Two drive motors of a pipe crawler lie side by side and need one common mount. It should let us build motors and gears at the bench and drop them in from above. Heights are from the two driven shafts' axes, sides from the centre plane, lengths aft from the motors' mounting faces.

- Motors: 36 diameter, 22 mm pilot, four M3 threads on a 28 mm circle. Each drives a shaft at 43 to its side through equal gears of module 1 and 32 teeth, whose teeth lie from 14.5 to 23.5 aft.
- A plate with bearings for the motor shafts' far ends must be carried at 25.5 aft.
- The seat is a ledge at height -10. Two bearing blocks stand beside it, with feet up to height 0 whose inner ends are at ±12. Round bosses of 14 radius surround both shafts.
- The bay is ±45 wide and its lid is at 43. Motor leads must pass aft, and four leads of a modem ahead of the motors must pass between them.

Each gear pushes with up to 466 N. We make 150 a year.

Equal 32-tooth gears need 32 between axes. Two 36 mm motors fit side by side at ±20, which puts them √(32² − 23²) = 22.2 above the shafts and their tops at 40.2, under the lid.

Plate, foot and post are one piece of milled 6061-T6. Both motor seats are bored in the same set-up, so their distance doesn't depend on a joint. The foot is 23.92 wide and drops between the two bearing blocks with 0.04 on each side. The blocks thus centre the motors on the shafts.

The plate is 5 thick and 88 wide. Its lower edge rises to 15.5 at the sides to pass the bearing bosses. Notches in its top edge take the leads.

The foot runs 25.5 aft and a 7 mm post runs parallel near the top; the bearing plate is screwed to both and dowelled to the foot. Two M4 screws go down through the foot at 10.8 aft, just ahead of the gear teeth, where a driver reaches them between the two motor shafts.

The part in build123d (millimetres):

```python
"""Motor block. Both motors, their gears and the gear plate are built on it at the bench, and it is screwed down from above; z forward, y up, from the shafts' height and the motors' mounting faces.

UP, DOWN and AFT are named for the whole crawler; on this part they point forward, aft and up.
BLOCK_Y, GEAR_PLATE_Y and the 42.3 in MOTOR_FOOT count aft from the crawler's middle axle, which lies 31.5 ahead of the mounting faces.
"""

from math import cos, radians, sin, sqrt
from build123d import *

LEFT = (1, 0, 0)
AFT = (0, 1, 0)
UP = (0, 0, 1)
DOWN = (0, 0, -1)
SIDES = (1, -1)  # left, right
PITCH = {2: 0.4, 2.5: 0.45, 3: 0.5, 4: 0.7, 5: 0.8, 6: 1, 8: 1.25}  # ISO 261 coarse
LEAD_IN = 0.4
SLIP = 0.04  # off a shaft or spigot that slides in
DOWEL_HOLE = 2.97
LEDGE = 12
LEDGE_TOP = -10
SHAFT_X = 43
PINION_BACK = 30
BLOCK_Y = PINION_BACK + 1.5
FOOT_H = 12
BLOCK_BOSS = 14
MOTOR_PLATE_T, MOTOR_PLATE_HALF, MOTOR_PLATE_TOP, MOTOR_FOOT = 5, 44, 42, [(s * 7.5, 42.3) for s in SIDES]
SPUR_M = 1
SPUR_TEETH = 32
GEAR_PLATE_Y, GEAR_PLATE_SCREWS, GEAR_PLATE_DOWELS = 57, (-4, 37), [(s * 7.5, -4) for s in SIDES]
MOTOR_WAY, LINK_WAY = (39, 37), (7, 40.5)  # notches in both plates hold the leads clear of the spur gears
MOTOR_X = 20
MOTOR_PCD = 28
MOTOR_PILOT = 22
MOTOR_Z = sqrt((SPUR_M * SPUR_TEETH) ** 2 - (SHAFT_X - MOTOR_X) ** 2)


def place(point, way, x_dir=None):
    """A place whose z axis points along way."""
    return Location(Plane(point, x_dir or (LEFT if abs(way[0]) < 0.5 else AFT), way))


def ring_of(pcd, count, start=0):
    return [(pcd / 2 * cos(radians(start + 360 * k / count)), pcd / 2 * sin(radians(start + 360 * k / count))) for k in range(count)]


def rect(u0, u1, v0, v1, r=0, grow=0, mode=Mode.ADD):
    with Locations(((u0 + u1) / 2, (v0 + v1) / 2)):
        if r:
            RectangleRounded(u1 - u0 + 2 * grow, v1 - v0 + 2 * grow, r + grow, mode=mode)
        else:
            Rectangle(u1 - u0, v1 - v0, mode=mode)


def disc(u, v, d, mode=Mode.ADD):
    with Locations((u, v)):
        Circle(d / 2, mode=mode)


def outline(*corners, mode=Mode.ADD):
    """A polygon; a third number rounds that corner."""
    points = [c[:2] for c in corners]
    if sum(a[0] * b[1] - a[1] * b[0] for a, b in zip(points, points[1:] + points[:1])) < 0:
        points.reverse()
    with BuildSketch(mode=Mode.PRIVATE) as shape:
        Polygon(*points, align=None)
        for u, v, r in (c for c in corners if len(c) == 3):
            fillet(shape.vertices().sort_by_distance((u, v, 0))[0], r)
    add(shape.sketch, mode=mode)


def mirrored(half):
    return [*half, *[(-c[0], *c[1:]) for c in reversed(half)]]


def turn(*rows):
    """Revolves rows of (diameter, z) about z; a third number chamfers that corner."""
    corners, points = [Vector(row[0] / 2, row[1]) for row in rows], []
    for k, (row, here) in enumerate(zip(rows, corners)):
        beside = (corners[k - 1], corners[(k + 1) % len(rows)])
        points += [here + (other - here).normalized() * row[2] for other in beside] if len(row) == 3 else [here]
    with BuildSketch(Plane.XZ, mode=Mode.PRIVATE) as half:
        outline(*[(p.X, p.Y) for p in points])
    revolve(half.sketch, Axis.Z)


def sink(points, way, *rows):
    """Round holes of rows (diameter, depth) in the face that looks along way."""
    with BuildPart(mode=Mode.PRIVATE) as tool:
        turn((0, 0), *[(d, -depth) for d, depth in rows], *([(0, -rows[-1][1])] if rows[-1][0] else []))
    with Locations(*[place(p, way) for p in points]):
        add(tool.part, mode=Mode.SUBTRACT)


def drill(points, way, d, depth):
    sink(points, way, (d, 0), (d, depth))


def ream(points, way, d, depth):
    sink(points, way, (d + 2 * LEAD_IN, 0), (d, LEAD_IN), (d, depth))


def tap(points, way, d, depth):
    """A blind thread over its tapping hole."""
    core, deep = d - PITCH[d], depth + 1.6 * PITCH[d]
    sink(points, way, (d, 0), (d, depth), (core, depth), (core, deep), (0, deep + 0.3 * core))


def lead_notches():
    for s in SIDES:
        for x, z in (MOTOR_WAY, LINK_WAY):
            rect(s * x - 3.2, s * x + 3.2, z - 2.5, z + 10, 2.2, mode=Mode.SUBTRACT)


stem, under = LEDGE - SLIP, MOTOR_Z - 15
with BuildPart() as block:
    with BuildSketch():
        outline(*mirrored([(stem, LEDGE_TOP), (stem, under, 2.2), (29, under), (38, BLOCK_BOSS + 1.5, 6), (MOTOR_PLATE_HALF, BLOCK_BOSS + 1.5), (MOTOR_PLATE_HALF, MOTOR_PLATE_TOP)]))
        lead_notches()
    extrude(amount=-MOTOR_PLATE_T)
    with BuildSketch():
        rect(-stem, stem, LEDGE_TOP, LEDGE_TOP + FOOT_H)
        disc(0, GEAR_PLATE_SCREWS[1], 7)
    extrude(amount=BLOCK_Y - GEAR_PLATE_Y)
    ream([(s * MOTOR_X, MOTOR_Z, 0) for s in SIDES], UP, MOTOR_PILOT, MOTOR_PLATE_T)
    drill([(s * MOTOR_X + u, MOTOR_Z + v, 0) for s in SIDES for u, v in ring_of(MOTOR_PCD, 4, 45)], UP, 3.4, MOTOR_PLATE_T)
    drill([(x, LEDGE_TOP + FOOT_H, BLOCK_Y - y) for x, y in MOTOR_FOOT], AFT, 4.5, FOOT_H)
    tap([(0, y, BLOCK_Y - GEAR_PLATE_Y) for y in GEAR_PLATE_SCREWS], DOWN, 3, 8.5)
    ream([(x, y, BLOCK_Y - GEAR_PLATE_Y) for x, y in GEAR_PLATE_DOWELS], DOWN, DOWEL_HOLE, 6.5)

result = block.part
```
